This is a side wall of the fuel tank's bay in a drone's welded aluminium frame. It must tie floor to deck and be welded vapour-tight. Two per aircraft make 200 a year.

Take the bay's centre as datum, x forward, y sideways.
- Floor and deck are 169.5 mm apart, face to face. Each has slots of 20.2 × 1.7 mm at x = ±85, y = 118.
- The bulkheads' inner faces stand at x = ±152.3. They are flat out to about y = 85, then bend away from the bay, to run at 30° to x.
- The tank reaches x = ±143 and y = 109, with 53 mm corners. Leave it at least 5 mm to swell.
- A rib is welded to the outer face at x = 0. In a hard landing it brings 360 N of vertical shear from an arm; floor and deck take the arm's moment.

Expect petrol vapour and −20 to 50 °C.

Shear hardly loads this wall: 180 N to each side over 1.21 × 169.5 mm is 0.9 MPa. A thin sheet that welds well is enough, so it is 5052-H32, 1.21 mm thick, laser cut and folded.

The middle runs straight at y = 118, about 8 mm from the tank. Carried on straight, it would miss the flat of the bulkheads and meet their slanting parts some 50 mm further out. So each end bends inward by 45° at x = ±121 and lands beside the bulkhead's own bend. The slanted ends still clear the tank's round corners by 12 mm.

Two tabs on each long edge, 20 mm wide and 2 mm deep, drop into the slots of floor and deck. They hold the sheet in place for welding without a fixture of its own.

The model, in build123d:

```python
"""Web. x and y run from the bay's centre, but z runs up from the ground: the floor's upper face lies at z = 455.98."""

from build123d import *

LEVELS = {"front": (520, 500, 198), "side": (650, 370, 118), "rear": (585, 550, 198)}  # height of the arm, radius of its coupling, radius of its root
Z = Vector(0, 0, 1)
BELLY = 452
SKIN = 1.5
PLATE = 2.28
TAB = (20, 2)
WEB_GAUGE = 1.21
FLOOR_BOND = 0.2
FLOOR_LOW = BELLY + SKIN + FLOOR_BOND
FLOOR_TOP = FLOOR_LOW + PLATE
SOCKET_D = 44.45
DECK_TOP = LEVELS["side"][0] - SOCKET_D / 2
DECK_LOW = DECK_TOP - PLATE
WEB_Y = 118
WEB_KNEE = 121
WEB_END = 31.1
WEB_LINE = [(-WEB_KNEE - WEB_END, WEB_Y - WEB_END), (-WEB_KNEE, WEB_Y), (WEB_KNEE, WEB_Y), (WEB_KNEE + WEB_END, WEB_Y - WEB_END)]
WEB_TABS = (-85, 85)


def block(x, y, z, mode=Mode.ADD):
    add(Solid.make_box(x[1] - x[0], y[1] - y[0], z[1] - z[0], Plane((x[0], y[0], z[0]))), mode=mode)


def about(size, centre=0):
    return centre - size / 2, centre + size / 2


def bend_radius(gauge):
    return gauge * (1 if gauge < 3 else 1.5)


def folded(line, gauge, z=0):
    """The edge of a sheet that is bent along a middle line."""
    points = [Vector(x, y, z) for x, y in line]
    ways = [(b - a).normalized() for a, b in zip(points, points[1:])]
    pairs = list(zip([ways[0], *ways], [*ways, ways[-1]]))
    sides = [[p + Z.cross(a + b) * (s * gauge / 2 / (1 + a.dot(b))) for p, (a, b) in zip(points, pairs)] for s in (1, -1)]
    face = Face(Wire.make_polygon(sides[1] + sides[0][::-1]))
    for s, side in zip((1, -1), sides):
        for corner, (a, b) in zip(side[1:-1], pairs[1:-1]):
            face = face.fillet_2d(bend_radius(gauge) + gauge * (a.cross(b).Z * s < 0), [face.vertices().sort_by_distance(corner)[0]])
    return face


with BuildPart() as web:
    extrude(folded(WEB_LINE, WEB_GAUGE, FLOOR_TOP), DECK_LOW - FLOOR_TOP, dir=Z)
    for x in WEB_TABS:
        block(about(TAB[0], x), about(WEB_GAUGE, WEB_Y), (FLOOR_TOP - TAB[1], DECK_LOW + TAB[1]))

result = web.part
```
